The motor of a toy drive needs its first gear, pressed on a 2 mm shaft with a straight knurl of 2.04 mm over its last 4 mm. Measured from the shaft's end, the motor's front boss begins at 5.0 mm. The mating acetal wheel occupies the first 2.0 mm: 32 teeth, module 0.6, 20°, shift -0.3, on a centre 14.7 mm away. Motor and gear are lowered together through a 12 mm hole and must slide into mesh from the end. The shaft turns at up to 11,000 rpm both ways, gets warm, and gives 22 mN m when stalled. The train is greased. 50,000 a year are needed.

A 14.7 mm centre distance leaves 17 teeth for this gear. With the shift of +0.3 that matches its mate, it is 11.76 mm across and passes the 12 mm hole with 0.12 mm a side.

It is free-cutting brass. A plastic gear would creep on a warm shaft and lose its grip, while brass holds the knurl and runs well against acetal at 5.9 m/s. The blank is turned, drilled and reamed in one chucking, and the teeth are hobbed on that bore, so they run true to the shaft.

The mesh uses only 2 mm of width. The pinion is 4 mm long to grip the whole knurl, and still stops 1 mm short of the motor's boss. The bore has a 0.2 mm lead-in where the shaft enters. The teeth are chamfered 0.3 mm at the other end, which goes into mesh first.

The model, in FreeCAD:

```python
"""Pinion."""

import math
import FreeCAD as App
import Part
from FreeCAD import Vector

SIDES = (-1, 1)
MODULE, DRIVER, SHIFT = 0.6, 17, 0.3
PRESSURE_ANGLE = 20
BACKLASH = 0.07  # taken off each tooth
LEAD_IN, BORE_CHAMFER = 0.3, 0.2  # on the teeth, and at the mouth of the bore
SHAFT_D = 2
PINION_L = 4


def lean(length, angle):
    """How far a slope of that angle leads aside over that length."""
    return length * math.tan(math.radians(angle))


def lead_in(d, z, way, size=LEAD_IN):
    """The chamfer at the mouth z of a bore that runs up (1) or down (-1) from there."""
    return Part.makeCone(d / 2 + size, d / 2 - size, 2 * size, Vector(0, 0, z), Vector(0, 0, way))


def root_radius(module, teeth, shift):
    return module * (teeth / 2 + shift - 1.25)


def tip_radius(module, teeth, shift):
    return module * (teeth / 2 + shift + 1)


def gear_outline(module, teeth, shift):
    """Involute teeth of standard depth; one tooth points along x."""
    pitch_r, root_r, tip_r = module * teeth / 2, root_radius(module, teeth, shift), tip_radius(module, teeth, shift)
    base_r = pitch_r * math.cos(math.radians(PRESSURE_ANGLE))
    thickness = module * (math.pi / 2 + 2 * lean(shift, PRESSURE_ANGLE)) - BACKLASH

    def involute(r):
        angle = math.acos(min(base_r / r, 1))
        return math.tan(angle) - angle

    def point(r, tooth, side):
        half = thickness / (2 * pitch_r) + involute(pitch_r) - involute(r)
        angle = 2 * math.pi * tooth / teeth + side * half
        return Vector(r * math.cos(angle), r * math.sin(angle), 0)

    knee_r = root_r + module / 4  # the root is rounded below the mate's tip
    foot_r = base_r if base_r > knee_r + 0.1 else knee_r
    edges = []
    for tooth in range(teeth):
        flanks = []
        for side in SIDES:
            flank = [Part.Arc(*[point(r, tooth, side) for r in (foot_r, (foot_r + tip_r) / 2, tip_r)]).toShape()]
            if foot_r > knee_r:
                flank = [Part.LineSegment(point(knee_r, tooth, side), point(foot_r, tooth, side)).toShape()] + flank
            flanks += [flank]
        tip = Part.Arc(*[point(tip_r, tooth, side) for side in (-1, 0, 1)]).toShape()
        root = Part.Arc(point(knee_r, tooth, 1), point(root_r, tooth + 0.5, 0), point(knee_r, tooth + 1, -1)).toShape()
        edges += flanks[0] + [tip] + flanks[1][::-1] + [root]
    return Part.Face(Part.Wire(edges))


tip_r = tip_radius(MODULE, DRIVER, SHIFT)
pinion = gear_outline(MODULE, DRIVER, SHIFT).extrude(Vector(0, 0, PINION_L))
pinion = pinion.cut(Part.makeCylinder(SHAFT_D / 2, PINION_L))

# the teeth are chamfered at the end that slides into mesh
envelope = Part.makeCone(tip_r - LEAD_IN, tip_r - LEAD_IN + PINION_L, PINION_L)
envelope.rotate(Vector(0, 0, 0), Vector(0, 0, 1), 180 / DRIVER)  # its seam lies in a gap between teeth
pinion = pinion.common(envelope)
pinion = pinion.cut(lead_in(SHAFT_D, PINION_L, -1, BORE_CHAMFER))

result = pinion
Part.show(result)
```
